At the outlet of a fan module, this piece closes the housing, keeps a 12 mm probe from the fan and backs four soft pads, 6.6 mm in diameter on a 50 mm square, that push it rearwards with about 7 N each. Taking the fan's axis and the housing's rear plane as datum, the fan's outlet face lies 4 mm ahead with a 57 mm throat, a closed 33 mm motor seat and seven evenly spaced struts, one of them 32° to the right of straight down as seen from behind, the pads need a seat 1.6 mm ahead, and the housing's side walls, 30.9 mm out, have 4.3 mm wide windows 24 mm above and below the axis and flared notches 10 mm above and below it. The housing's underside is open from 30.5 to 32.4 mm below the axis, where a floating plug's collar, 14.7 to 30.2 mm to the right of the axis as seen from behind, play included, comes back to 27.5 mm ahead; a cover hooks on 28.8 mm above the axis and 26.6 mm to either side. Air is at up to 60 °C, plastics must be V-0, and 200,000 are made yearly.

Four pads at 7 N make a steady 28 N that tries to push the guard out. Four clips with 0.6 mm barbs catch the windows, but thin side walls could bow outwards and let go. Four dovetail posts, widening from 4 to 6 mm, hold the walls in.

The plate is 1.6 mm thick. Two rings and seven spokes, all 1.2 mm wide, leave gaps of at most 6.5 mm round the closed motor seat. They are ribbed forwards to 0.4 mm from the fan, so a pressing finger lands them on its frame. A collar of the same depth limits air running back round the fan.

A 1.9 mm floor wall closes the underside and is stepped to leave the plug its play. A baffle stiffens the top edge, and two lugs there take the cover. Low rings locate the pads. Everything deep stands along the draw, so PC-ABS V0 comes from a plain two-plate mould.

The model, in FreeCAD:

```python
"""Rear guard. The origin is on the fan's axis in the housing's inlet face, 46 mm ahead of its rear plane; Z points ahead, against the air, X down, and Y to the left as seen from behind."""

import math
import FreeCAD as App
import Part
from FreeCAD import Vector

DRAFT = 0.5
LEAN = math.tan(math.radians(DRAFT))
PLAY = 0.15
LEFT = -33
RIGHT = 32.4
TOP = 32
PLATE = 1.6
DEPTH = 46
BACK = PLATE - DEPTH
INSIDE = 30.5
RING_R = 23.5
RIB_TAPER = 0.1
OVAL_W = 3
OVAL_L = 7
OVAL_Y = 26.6
LUG_X = -28.8
LUG_H = 0.6
LUG_TOE = 0.1
LUG_WALL = 0.75
LUG_RIB_PITCH = 3
CLIP_XS, CLIP_W, CLIP_H, CLIP_BARB = (-24, 24), 4, 2, 0.6
TIE_XS, TIE_W, TIE_FLARE, TIE_L = (-10, 10), 4, 1, 5
SOCKET_D, SOCKET_H, SOCKET_LEAD = 9, 1.2, 0.25
REAR_HUB_R, REAR_BAR, FLOOR_T, FLOOR_Y = 15.8, 1.2, 1.9, 29
SEAL_R, BAR_GAP, BAFFLE_T = (29, 31.1), 0.4, 1.4
GUARD_Y = INSIDE + (DEPTH - PLATE) * LEAN - PLAY
PLUG_AT = (31, -21.2, -12)
FLOAT = 0.5
COLLAR_W = 12
FAN_DEPTH = 38
HOLE_PITCH = 50
FLANGE_T = 3.5
STRUTS = 7
LEAD_ANGLE = -32
PAD_D = 6.6
PAD_GAP = (DEPTH - FAN_DEPTH) / 2 - PLATE
FAN_Z = -PLATE - PAD_GAP - FAN_DEPTH


def about(middle, width):
    return middle - width / 2, middle + width / 2


def polygon(points):
    """A closed wire through the points."""
    return Part.makePolygon(points + points[:1])


def prism(outline, span):
    """An outline of (y, z), extruded between two limits along X."""
    face = Part.Face(polygon([Vector(span[0], y, z) for y, z in outline]))
    return face.extrude(Vector(span[1] - span[0], 0, 0))


def drafted(outline, z, height, taper):
    """A convex, anticlockwise outline of (x, y), extruded up from z with its sides leaning in by the taper."""
    inset = height * math.tan(math.radians(taper))
    base = [Vector(x, y, z) for x, y in outline]
    top = []
    for before, point, after in zip(base[-1:] + base[:-1], base, base[1:] + base[:1]):
        a = (point - before).normalize()
        b = (after - point).normalize()
        top.append(point + (b - a) * (inset / a.cross(b).z) + Vector(0, 0, height))
    faces = [Part.Face(polygon(base)), Part.Face(polygon(top))]
    for i in range(len(base)):
        faces.append(Part.Face(polygon([base[i - 1], base[i], top[i], top[i - 1]])))
    return Part.Solid(Part.Shell(faces))


def rectangle(xs, ys):
    return [(xs[0], ys[0]), (xs[1], ys[0]), (xs[1], ys[1]), (xs[0], ys[1])]


def turned(outline, seam):
    """An outline of (radius, height), revolved about Z, with its seam at the given angle."""
    face = Part.Face(polygon([Vector(r, 0, z) for r, z in outline]))
    solid = face.revolve(Vector(0, 0, 0), Vector(0, 0, 1), 360)
    return solid.rotated(Vector(0, 0, 0), Vector(0, 0, 1), seam)


def hoop(radius, width, span):
    """A ring-shaped rib that narrows from its root at span[0] to its edge at span[1]."""
    inner, outer = about(radius, width)
    outline = [(inner, span[0]), (outer, span[0]), (outer - RIB_TAPER, span[1]), (inner + RIB_TAPER, span[1])]
    return turned(outline, LEAD_ANGLE + 4 * 360 / STRUTS)  # seam inside the spoke that meets the baffle


def ovals(length, width, height):
    """Two upright ovals, long in Y, at the lugs' places."""
    r = width / 2
    s = length / 2 - r
    solids = []
    for y in (OVAL_Y, -OVAL_Y):
        a, b = Vector(LUG_X + r, y + s, 0), Vector(LUG_X - r, y + s, 0)
        c, d = Vector(LUG_X - r, y - s, 0), Vector(LUG_X + r, y - s, 0)
        wire = Part.Wire([
            Part.Arc(a, Vector(LUG_X, y + s + r, 0), b).toShape(),
            Part.LineSegment(b, c).toShape(),
            Part.Arc(c, Vector(LUG_X, y - s - r, 0), d).toShape(),
            Part.LineSegment(d, a).toShape(),
        ])
        solids.append(Part.Face(wire).extrude(Vector(0, 0, height)))
    return Part.makeCompound(solids)


def lug_cores(height):
    ribs = [
        Part.makeBox(OVAL_W, LUG_WALL, height, Vector(LUG_X - OVAL_W / 2, y - LUG_WALL / 2, 0))
        for middle in (OVAL_Y, -OVAL_Y)
        for y in about(middle, LUG_RIB_PITCH)
    ]
    return ovals(OVAL_L - 2 * LUG_WALL, OVAL_W - 2 * LUG_WALL, height).cut(Part.makeCompound(ribs))


def lugs(height=LUG_H):
    """Two cored oval lugs for the cover's windows."""
    toe, heel = about(LUG_X, OVAL_W)
    outline = [Vector(toe, -TOP, LUG_TOE), Vector(heel - 0.2, -TOP, height), Vector(toe, -TOP, height)]
    ramp = Part.Face(polygon(outline)).extrude(Vector(0, 2 * TOP, 0))  # ramp for the skirt
    return ovals(OVAL_L, OVAL_W, height).cut(lug_cores(height)).cut(ramp)


def sockets():
    """Four low rings that locate the isolators' pads."""
    outline = [(PAD_D / 2, 0), (SOCKET_D / 2, 0), (SOCKET_D / 2 - 0.03, SOCKET_H), (PAD_D / 2 + SOCKET_LEAD, SOCKET_H), (PAD_D / 2, SOCKET_H / 2)]
    places = about(0, HOLE_PITCH)
    rings = []
    for y, seam in zip(places, (-90, 90)):  # seams inside the clips
        socket = turned(outline, seam)
        rings += [socket.translated(Vector(x, y, 0)) for x in places]
    return Part.makeCompound(rings)


def ties():
    """Four dovetail posts that keep the side walls from spreading."""
    half = [(TIE_W / 2, INSIDE), (TIE_W / 2 + TIE_FLARE, TOP - 0.3), (TIE_W / 2 + TIE_FLARE, TOP)]
    post = drafted(half + [(-x, y) for x, y in reversed(half)], -DEPTH, TIE_L, DRAFT)
    pair = [post, post.mirror(Vector(0, 0, 0), Vector(0, 1, 0))]
    return Part.makeCompound([tie.translated(Vector(x, 0, 0)) for tie in pair for x in TIE_XS])


def spokes(z, height, taper=0):
    """Spokes, in the wake of the fan's struts."""
    bar = drafted(rectangle(spoke, about(0, REAR_BAR)), z, height, taper)
    return Part.makeCompound([
        bar.rotated(Vector(0, 0, 0), Vector(0, 0, 1), LEAD_ANGLE + i * 360 / STRUTS) for i in range(STRUTS)
    ])


floor_tip, plug_rear, edge = -PLATE - 2 * PLAY, PLUG_AT[2] - COLLAR_W / 2 - FLOAT, FAN_Z - BAR_GAP
spoke = (REAR_HUB_R, SEAL_R[0] + 0.5)
rear = Vector(0, 0, -DEPTH)

plate = Part.makeBox(RIGHT - LEFT, 2 * GUARD_Y, PLATE, Vector(LEFT, -GUARD_Y, -DEPTH))
plate = plate.cut(Part.makeCylinder(SEAL_R[0], PLATE, rear))
parts = [spokes(-DEPTH, PLATE)]
for r in (RING_R, REAR_HUB_R):
    ring = Part.makeCylinder(r + REAR_BAR / 2, PLATE, rear).cut(Part.makeCylinder(r - REAR_BAR / 2, PLATE, rear))
    parts.append(ring)
for r in (RING_R, REAR_HUB_R):  # deep bars: under a finger they land on the fan
    parts.append(hoop(r, REAR_BAR, (BACK, edge)))
parts.append(spokes(BACK, edge - BACK, 4 * DRAFT))

# collar that all but meets the fan's outlet face, so that little air runs back round the fan
collar = hoop(sum(SEAL_R) / 2, SEAL_R[1] - SEAL_R[0], (BACK, edge))
parts.append(collar.common(Part.makeBox(2 * TOP, 2 * GUARD_Y, 2 * DEPTH, Vector(-TOP, -GUARD_Y, -DEPTH))))

# baffle: stiffens the edge under the cover
baffle = rectangle((-INSIDE - BAFFLE_T, -INSIDE), (-FLOOR_Y, FLOOR_Y))
parts.append(drafted(baffle, BACK, FAN_Z + FLANGE_T - BACK, DRAFT))

# lugs, higher by the play of the guard's clips
parts.append(lugs(LUG_H + PLAY).rotated(Vector(0, 0, 0), Vector(1, 0, 0), 180).translated(rear))
parts.append(sockets().translated(Vector(0, 0, BACK)))
parts.append(ties())

for side in (1, -1):
    for x in CLIP_XS:  # clips
        outline = [(-1.6, 0), (PLAY + CLIP_BARB, 0), (PLAY + CLIP_BARB, 0.5), (-0.3, CLIP_H), (-1.6, CLIP_H)]
        parts.append(prism([(side * (GUARD_Y + y), BACK + z) for y, z in outline], about(x, CLIP_W)))

# floor wall; its step shuts the plug in
floor = drafted(rectangle((RIGHT - FLOOR_T, RIGHT), (-FLOOR_Y, FLOOR_Y)), BACK, floor_tip - BACK, DRAFT)
step = PLUG_AT[1] + COLLAR_W / 2 + 2 * FLOAT
parts.append(floor.cut(
    prism([(-FLOOR_Y, plug_rear), (step, plug_rear), (step - plug_rear * LEAN, 0), (-FLOOR_Y, 0)], (RIGHT - FLOOR_T, RIGHT))
))

result = plate.multiFuse(parts).removeSplitter()
Part.show(result)
```
